Please design the stop that limits how far a manipulator's wrist swings under its arm.

The wrist is an aluminium block hanging below the arm. Measure heights from its top face. The stop stands on that face, 58 mm from the vertical swing axis. The arm's underside is 30 mm up; its flanks are straight and 86 mm apart, and the stop meets one of them at each end of the swing. A bought polyurethane cap covers the stop: 45 mm high, 15 mm outside, with an 11.6 mm blind bore 42 mm deep that stretches over a 12 mm pin and has a 1 mm bevel at its mouth. Only its straight part, up to 40 mm, touches the arm.

Below the top face, a 25 mm cross bore leaves 14.5 mm of metal under the stop. A hard push gives 50 N m about the swing axis, many times a day. We build 20 lifts a year.

The capped stop meets the flank 50.5 mm beside the swing axis, so its lever is only 28.5 mm. Fifty newton metres then give 1,750 N, about 36 mm above the block. The cap fixes the pin at 12 mm across and 42 mm high. Bending at its foot is then 1,750 × 36 / 170 mm³ = 371 MPa, so I use stainless 420, turned and hardened.

The block is the weaker side. The cross bore allows little depth, so the foot goes in only 13 mm. At 12 mm across it would press the hole's mouth with about 231 MPa at each blow. Widened to 20 mm it presses with 139 MPa, which aluminium bears better over many blows. The foot is ground for a press fit and has a small lead-in.

A 1 mm bevel fills the corner between pin and foot, where the bending is greatest. The top has a 1 mm chamfer so that the cap slides on.

The model, in FreeCAD:

```python
"""Swivel stop pin."""

import FreeCAD as App
import Part
from FreeCAD import Vector

STOP_PIN = 12
BUMPER_PIN_L, BUMPER_FOOT_D, BUMPER_SUNK = 55, 20, 13
LEAD_IN = 0.5


def rod(d, low, high):
    """A cylinder from low to high along z."""
    return Part.makeCylinder(d / 2, high - low, Vector(0, 0, low))


def lead_in(part, d, *heights, size=LEAD_IN):
    """Chamfers the round edges of that diameter at those heights on the z axis."""
    rims = [e for e in part.Edges if isinstance(e.Curve, Part.Circle) and abs(e.Curve.Radius - d / 2) < 1e-4]
    return part.makeChamfer(size, [e for e in rims if any((e.Curve.Center - Vector(0, 0, z)).Length < 1e-4 for z in heights)])


top = BUMPER_PIN_L - BUMPER_SUNK
part = rod(BUMPER_FOOT_D, -BUMPER_SUNK, 0)
part = part.fuse(rod(STOP_PIN, 0, top)).removeSplitter()
part = lead_in(part, STOP_PIN, 0, top, size=1)
part = lead_in(part, BUMPER_FOOT_D, -BUMPER_SUNK)

result = part
Part.show(result)
```
